In a robot's gripper a rack moves a link that closes the fingers. One part ties the rack, the link and a linear-guide carriage together. Left and right hands are mirror images and should share it.

Datum: the centre of the carriage's top face; x toward the fingers.
- Carriage: 29 x 20 mm, with M3 threads at x = ±5, y = ±7.5.
- Rack: 60 mm long and 8 mm wide, centred on x = 17.5, y = 15.6, above this part. It has M2 threads in its underside at x = -8.5 and 43.5.
- Link: pivots below this part on a 3 mm shoulder, 3 mm long, at x = 19, y = 0.
- A fixed post stands beside the rack from y = 20.4 outward. Its second foot stands on the carriage's other side, from y = -11.5 outward.
- Thrust: 125 N along x. Travel: 30 mm.
- Four a year.

All three neighbours meet at one level, so a flat plate joins them, and turned over it fits the other hand. I cut it by laser from 6061-T6 and drill it in a jig.

The shoulder's length sets the thickness. A 2.5 mm plate leaves the link 0.5 mm of end play on a 3 mm shoulder, so the pivot turns freely when the screw is tight. The thrust puts 125 / (3 × 2.5) = 17 MPa on the pivot hole, which is reamed to 3.03 mm.

The plate is widest over the carriage and narrows round the pivot. Past that only a 9 mm strip goes on, under the rack to its front end. The strip's outer edge lies at y = 19.6, level with the rack and 0.8 mm clear of the post. The plate's opposite edge, at y = -10.5, passes the post's second foot with 1 mm to spare. The rack's screws come up from below, beside the carriage.

The model, in FreeCAD:

```python
"""Slide. Joins carriage, rack and rack link. The centre of the carriage's top face lies at x = -74.5, y = 0, z = -1.25."""

import math
import FreeCAD as App
import Part
from FreeCAD import Vector

CLEAR = {2: 2.2, 2.5: 2.7, 3: 3.4, 4: 4.5}
LINK_HOLE = 3.03
PLATE_THIN = 2.5
RACK_LINK = 32
INPUT_X = -23.5
CARRIAGE_X = -74.5
CARRIAGE_HOLES = (10, 15)
RACK_BAR = 8
RACK_LONG = 60
RACK_X = -57
RACK_Y = 15.6
RACK_SCREW = 26


def grid(a, b):
    return [(i * a / 2, j * b / 2) for i in (-1, 1) for j in (-1, 1)]


def outline(*corners):
    """A flat shape through corners (x, y) or (x, y, radius)."""
    points, runs = [Vector(c[0], c[1], 0) for c in corners], []
    for k, p in enumerate(points):
        r = corners[k][2] if len(corners[k]) > 2 else 0
        u, v = (points[k - 1] - p).normalize(), (points[(k + 1) % len(points)] - p).normalize()
        half = math.acos(max(-1, min(1, u.dot(v)))) / 2
        runs.append([p + u * (r / math.tan(half)), p + (u + v).normalize() * (r / math.sin(half) - r), p + v * (r / math.tan(half))] if r else [p])
    return closed(runs)


def closed(runs):
    edges = []
    for run, following in zip(runs, runs[1:] + runs[:1]):
        if len(run) == 3:
            edges.append(Part.Arc(*run).toShape())
        if (run[-1] - following[0]).Length > 1e-6:
            edges.append(Part.LineSegment(run[-1], following[0]).toShape())
    return Part.Face(Part.Wire(edges))


def plate(shape, thick, holes):
    """A flat piece about z = 0, with through holes {diameter: points}."""
    body = shape.translated(Vector(0, 0, -thick / 2)).extrude(Vector(0, 0, thick))
    drills = [Part.makeCylinder(d / 2, thick, Vector(x, y, -thick / 2)) for d, points in holes.items() for x, y in points]
    return body.cut(drills)


SLIDE_PIN_X = INPUT_X - RACK_LINK

edge, (near, far) = RACK_Y + RACK_BAR / 2, (RACK_X - RACK_LONG / 2, RACK_X + RACK_LONG / 2)
slide = plate(outline((near, -10.5, 2), (SLIDE_PIN_X - 8, -10.5, 4), (SLIDE_PIN_X + 6, -4, 4), (SLIDE_PIN_X + 10, edge - RACK_BAR - 1, 4), (far, edge - RACK_BAR - 1, 1), (far, edge, 1), (near, edge, 1)), PLATE_THIN,
              {CLEAR[3]: [(CARRIAGE_X + x, y) for x, y in grid(*CARRIAGE_HOLES)], LINK_HOLE: [(SLIDE_PIN_X, 0)], CLEAR[2]: [(RACK_X + end * RACK_SCREW, RACK_Y) for end in (-1, 1)]})

result = slide
Part.show(result)
```
